A small arm has to be swung gently onto the skin by a torsion spring round its hinge pin. The pin is 4 mm in diameter. The arm's fork leaves a space 7.6 mm across and 13.6 mm high round it. Each end of the spring bears in a groove made for 1 mm wire, one in the fixed lug and one in the arm, with room for 11 mm of straight leg.

Seen from above and counted anticlockwise from the outward direction, the fixed leg points to 105 degrees and the arm's leg to 84 when the arm is parked. The arm then swings 45 degrees anticlockwise. It needs at least 50 N mm at the end of that swing and no more than 95 parked, where it may stay for weeks. It's near skin and gets wiped down. We use 40 a year.

The torque may fall by less than half over 45°, so the spring must be soft and wound well up. I wind it 115° when parked. At 0.76 N mm a degree that gives 87 N mm there and 53 at the end of the swing.

With 1 mm wire on a 5.84 mm mean diameter, the rate asks for about 11.2 turns: 190,000 / (64 × 5.84 × 11.6) = 44 N mm a radian, counting a little for the legs. At 1.05 mm pitch the free coil stands 12.8 mm high. Parking adds a third of a turn, which makes it 13.1 mm at most, inside the 13.6 mm. Free, it is 6.8 mm across outside. Parked, its mean diameter shrinks to 5.68 mm, and it still clears the pin by 0.34 mm all round.

Bending stress when parked is 32 × 87 / π = 890 MPa, about half of what hard-drawn stainless spring wire this thin bears.

The coil is left-handed, so parking the arm winds it tighter. Both legs are straight and 10 mm long, so they need no hooks. The program draws it free, as it is to be wound, with the arm's leg at 84 + 115 = 199° and 11.24 turns. Parking the arm turns that leg back to 84°. A spring wound to the shape it has at work, 16° in from parked, would give only 12 N mm parked, and nothing from 16° in.

The part in CadQuery (millimetres):

```python
"""Spring, in its free shape."""

from math import cos, radians, sin
import cadquery as cq

SPRING_WIRE = 1
COIL_R = 2.92  # free; it shrinks to 2.84 when parked
COIL_PITCH = 1.05
COIL_TURNS = 11
LEG_L, FIXED_LEG, ARM_LEG = 10, 105, 84  # the legs' headings when parked
SPRING_WIND = 115  # wound so many degrees when parked


def polar(radius, angle, z=0):
    return cq.Vector(radius * cos(radians(angle)), radius * sin(radians(angle)), z)


COIL_ANGLE = 360 * COIL_TURNS + FIXED_LEG + 180 - ARM_LEG - SPRING_WIND
COIL_H = COIL_PITCH * COIL_ANGLE / 360


def spring_path():
    """About the pivot: from the fixed leg's tip, up the left-hand coil and out along the arm's leg."""
    helix = cq.Wire.makeHelix(COIL_PITCH, COIL_H, COIL_R, lefthand=True)
    coil = helix.rotate(cq.Vector(0, 0, 0), cq.Vector(0, 0, 1), FIXED_LEG - 90).Edges()[0]
    start, end = coil.startPoint(), coil.endPoint()
    return cq.Wire.assembleEdges(
        [
            cq.Edge.makeLine(start + polar(LEG_L, FIXED_LEG), start),
            coil,
            cq.Edge.makeLine(end, end + polar(LEG_L, ARM_LEG + SPRING_WIND)),
        ]
    )


path = spring_path()
result = (
    cq.Workplane(cq.Plane(origin=path.startPoint(), normal=path.tangentAt(0)))
    .circle(SPRING_WIRE / 2)
    .sweep(path, isFrenet=True, transition="transformed")
)
```
